- Soft outer skin for a 35 g tracker that rides on a drone: it takes knocks and makes a lost aircraft easy to spot in grass.
- Datum: the middle of the tracker's underside, z up.
- Tracker: 37 x 56 in plan, corners 2.8, lower edges rounded 1.8. Its charging face starts at z 12.1 and must stay free.
- Underneath, a rubber ring 22 x 40 bonds the hard case to the aircraft. The sleeve must not get between them.
- It goes on by hand, without adhesive, and stays on in a 20 g stop.
- Outdoors, in sun, 0 to 40 °C.
- 500,000 a year.

Going on by hand and staying on without adhesive call for a stretchy material that sunlight doesn't harden. That is silicone, here in bright orange, compression moulded.

The inside is 36.4 x 55.4 mm, 0.6 mm smaller than the tracker each way. That stretches it by little more than 1 %: enough to grip, and easy to pull on. The walls are 1.2 mm thick as moulded and end at z 10.4, below the charging face.

A lip 0.7 mm thick turns in under the tracker and keeps the sleeve from riding up. It leaves an opening of 32 x 51 mm, so the 22 x 40 mm ring reaches the hard case with 5 mm or more to spare on every side.

The outer edges are rounded, 1.2 mm below and 0.4 mm at the rim.

The model, in OpenSCAD:

```openscad
/* Sleeve. */

$fn = 96;

TRACKER_W = 37;
TRACKER_L = 56;
TRACKER_H = 12.9;
TRACKER_R = 2.8;
SLEEVE_T = 0.9;
SLEEVE_H = 10.4;
SLEEVE_LIP = 2.5;
SLEEVE_STRETCH = 0.6;
BOTTOM_FILLET = 1.2;
TOP_FILLET = 0.4;

function arc(x, y, r, from, to, steps = 24) =
    [for (i = [0:steps])
        let (a = from + (to - from) * i / steps)
        [x + r * cos(a), y + r * sin(a)]];

// Rounded block from z0 to z1.
module pad(width, length, radius, z0, z1) {
    translate([0, 0, z0])
        linear_extrude(height = z1 - z0)
            offset(r = radius)
                square([width - 2 * radius, length - 2 * radius], center = true);
}

// Rounded block from z0 to z1, with filleted bottom and top edges.
module filleted_pad(width, length, radius, z0, z1, bottom, top) {
    hull()
        for (x = [-1, 1], y = [-1, 1])
            translate([x * (width / 2 - radius), y * (length / 2 - radius), 0])
                rotate_extrude()
                    polygon(concat(
                        [[0, z0]],
                        arc(radius - bottom, z0 + bottom, bottom, -90, 0),
                        arc(radius - top, z1 - top, top, 0, 90),
                        [[0, z1]]
                    ));
}

module sleeve() {
    difference() {
        filleted_pad(TRACKER_W + 2 * SLEEVE_T, TRACKER_L + 2 * SLEEVE_T, TRACKER_R + SLEEVE_T,
                     -SLEEVE_T + 0.2, SLEEVE_H, BOTTOM_FILLET, TOP_FILLET);
        pad(TRACKER_W - SLEEVE_STRETCH, TRACKER_L - SLEEVE_STRETCH, TRACKER_R, 0, TRACKER_H);
        pad(TRACKER_W - 2 * SLEEVE_LIP, TRACKER_L - 2 * SLEEVE_LIP, 2, -2, 1);
    }
}

sleeve();
```
